- Carries the KF25 flange (ISO 2861) at a vacuum pump's inlet and at its exhaust; one design for both, 8,000 a year.
- Flange: 40 mm across, rim 3 mm, back taper 15°, recess 26.2 × 2.5 mm. Its clamp is 55 mm across and reaches 6 mm behind the flange's face.
- Datum: a flat seat round an M26 × 1.5 hole in aluminium, threaded 14 mm deep.
- Inlet: the seat lies in a recess 39 mm across and 10 mm deep. The passage below is 20 mm; a strainer's rim stands 11.5 mm below the seat and must not be touched.
- Exhaust: the seat is about 38 mm wide, behind a 44 mm hole in a cowl whose outer face is about 11 mm out. This fitting is unscrewed yearly.
- At the inlet an evacuated hose may pull sideways, 35 mm beyond the flange's face: 0.1 N/mm² × 573 mm² = 57 N.
- Inside: vacuum to 0.007 mbar, or moist gas. No grease.

Both seats are sunk, so the spanner has to grip further out. The base is a plain 38 mm cylinder for the first 11 mm, which fits the inlet's recess and clears the cowl. Four flats, 32 mm across, follow up to 21 mm. Another 9 mm keeps them clear of the clamp, which puts the flange's face 36 mm from the seat.

The thread only holds; an O-ring in the base seals on the flat seat. Its groove is 1.54 mm deep for a 2 mm cord, a squeeze of 23%, and needs no grease or sealant. The threaded end is 11 mm long and stops 0.5 mm short of the strainer.

The bore is 20 mm, like the inlet's passage. The thinnest wall, 1.8 mm, is at the thread relief. There the hose's 57 N on a 74 mm lever gives about 7 MPa.

It is turned from C360 brass, which cuts freely and doesn't gall in the aluminium thread at each service. Electroless nickel, 8 µm, protects it from the moist gas.

The part in CadQuery (millimetres):

```python
"""Port fitting."""

from math import radians, tan
import cadquery as cq

KF_D = 40
KF_RIM = 3
KF_TAPER = 15
KF_RECESS_D = 26.2
KF_RECESS = 2.5
NECK_D = 27
FITTING_L, FITTING_BORE, FITTING_D, FITTING_AF, FITTING_HEX = 36, 20, 38, 32, (11, 21)
PORT_THREAD = 26
PORT_L = 11
PORT_SEAL = (29, 2)


def groove_size(seal):
    """Outside, bore and depth of a face groove that squeezes an O-ring by 23 %."""
    bore, cord = seal
    return round(bore + 2.7 * cord, 1), bore, round(0.77 * cord, 2)


def kf_flange(z):
    """(radius, z) corners of a KF25 flange from its recess round to its neck."""
    back = KF_RIM + (KF_D - NECK_D) / 2 * tan(radians(KF_TAPER))
    return [
        (KF_RECESS_D / 2, z - KF_RECESS),
        (KF_RECESS_D / 2, z),
        (KF_D / 2, z),
        (KF_D / 2, z - KF_RIM),
        (NECK_D / 2, z - back),
    ]


PORT_RELIEF = (23.6, 3)  # across, long

low, high = FITTING_HEX
profile = [
    (FITTING_BORE / 2, -PORT_L),
    (FITTING_BORE / 2, FITTING_L - KF_RECESS),
    *kf_flange(FITTING_L),
    (NECK_D / 2, high),
    (FITTING_AF / 2, high),
    (FITTING_D / 2 - 1, high - 2),
    (FITTING_D / 2 - 1, low),
    (FITTING_D / 2, low),
    (FITTING_D / 2, 0),
    (PORT_RELIEF[0] / 2, 0),
    (PORT_RELIEF[0] / 2, -PORT_RELIEF[1]),
    (PORT_THREAD / 2, -PORT_RELIEF[1]),
    (PORT_THREAD / 2, 1 - PORT_L),
    (PORT_THREAD / 2 - 1, -PORT_L),
]
fitting = cq.Workplane("XZ").polyline(profile).close().revolve(360, (0, 0, 0), (0, 1, 0))

outer, bore, depth = groove_size(PORT_SEAL)
groove = cq.Workplane("XY").circle(outer / 2).circle(bore / 2).extrude(depth)

# four spanner flats
flats = (
    cq.Workplane("XY")
    .workplane(offset=low)
    .circle(FITTING_D)
    .rect(FITTING_AF, FITTING_AF)
    .extrude(high - low)
)

result = fitting.cut(groove).cut(flats)
```
